Each planet gear in a food grater's three-stage gearbox turns on a pin that stands out from one side of a 4 mm steel carrier, in a reamed 5 mm hole. The gear's bearing is 5 mm in the bore, either a lined plain bush that wants an f7 shaft or a drawn-cup needle bearing whose rollers run directly on the pin at up to 9,900 rpm; the next part lies 9.5 mm from the carrier's face. The load acts 4.75 mm from that face, 205 N in work and 600 N in a jam, and nine pins a machine make 450,000 a year.

Rollers running on bare pin need a hard, ground surface, so the pin is bearing steel 100Cr6, hardened to 60 HRC. It is headed to shape first, which wastes little steel at 450,000 a year.

The pin is a cantilever, and its weakest place is at the carrier's face. In a jam the bending stress there is 600 x 4.75 / (π x 4.98³ / 32) = 235 MPa, low for this steel.

Two diameters do two jobs. The outer 9 mm is ground to 4.98 mm for the bearing. The last 4 mm is 5.03 mm and presses into the carrier's hole with 0.03 mm of interference, so no head, clip or weld is needed. The pin is 13 mm long: it ends flush with the carrier's far side and 0.5 mm short of the next part. Both ends are tapered to lead into bearing and hole.

The model, in CadQuery:

```python
"""Planet pin, with z = 0 at its free end; the carrier's face is at z = 9, and its far side at z = 13."""

import cadquery as cq

PIN_D = 5
PIN_L = 13
CARRIER_T = 4
RUNNING_D = 4.98
TIGHT = 0.03

run, seat, step = RUNNING_D / 2, (PIN_D + TIGHT) / 2, PIN_L - CARRIER_T

result = (
    cq.Workplane("XZ")
    .polyline([
        (0, 0),
        (run - 0.3, 0),
        (run, 0.5),
        (run, step),
        (seat, step),
        (seat, PIN_L - 0.5),
        (seat - 0.3, PIN_L),
        (0, PIN_L),
    ])
    .close()
    .revolve(360, (0, 0), (0, 1))
)
```
